We need a seat for a bought whip antenna on top of a vehicle's handrail. The antenna's base is 49 x 84 mm; from its centre, four M5 screws stand at ±19 and ±33 mm, and reach 5 mm below the base. Its lead goes straight down the centre in a plastic bush of 13 mm outside diameter, into a 14 mm hole in the rail. The rail is a 25 mm square steel tube that crosses under the base at 57 degrees to its long side. It ends at a 40 mm square gate post, which with its cap stands 5 mm higher than the rail; the post stands beside one half of the base's long side, and its near face is 26.9 mm from the antenna's centre and leads away from that side by 2 degrees toward the base's end. A branch may drag at the whip's tip with 50 N, about 56 N m at the base. The screws are changed from above only, in all weathers. Production is 300 pieces a year.

The rail is too narrow for the screw pattern, so a plate must bridge it and hold the threads itself, since no nut can be reached underneath. I use 6 mm S235, laser cut and welded to the rail.

The thickness follows from the screws: they reach 5 mm down, which gives one diameter of thread and stops short of the rail. The branch's pull is worst sideways, where the pairs of screws are only 38 mm apart: 56 / 0.038 = 1,470 N, or about 740 N each, a light load for M5.

At 53 x 90 mm with 10 mm corners, the plate shows a rim of 2 to 3 mm round the base. It passes the gate post by only about half a millimetre; where the welded frame strays by more, that edge is ground back within its 2 mm rim. The bead that joins the rail to the post would lift the plate there, so across the rail's top it is ground flush before the plate goes on. The centre hole is 13.3 mm, which leaves room for sealant round the bush. The M5 holes are drilled and tapped after laser cutting, the edges are tumbled, and the threads are masked when the welded frame is coated. Two of the holes come within 2.3 mm of the rail's side, one on each side, where a bead would run into the thread. So each weld ends 15 mm short of the plate's edge next to that hole, which leaves 48 mm of bead a side.

The model, in build123d:

```python
"""Antenna plate."""

from build123d import *

SIDES = (1, -1)  # left, right
ENDS = (-1, 1)  # front, rear
LUG = 6
CONDUIT_SEAT = 13.3
ANTENNA_PLATE, ANTENNA_PLATE_R = (53, 90), 10
ANTENNA_SCREWS = [(side * 19, end * 33) for side in SIDES for end in ENDS]


def rectangle(size, radius=0, plane=Plane.XY):
    with BuildSketch(plane) as sketch:
        RectangleRounded(*size[:2], radius) if radius else Rectangle(*size[:2])
    return sketch.sketch


def circles(d, places=((0, 0),), plane=Plane.XY):
    with BuildSketch(plane) as sketch:
        with Locations(*places):
            Circle(d / 2)
    return sketch.sketch


with BuildPart() as plate:
    extrude(rectangle(ANTENNA_PLATE, ANTENNA_PLATE_R), LUG)
    extrude(circles(CONDUIT_SEAT), LUG, mode=Mode.SUBTRACT)
    extrude(circles(5, ANTENNA_SCREWS), LUG, mode=Mode.SUBTRACT)

result = plate.part
```
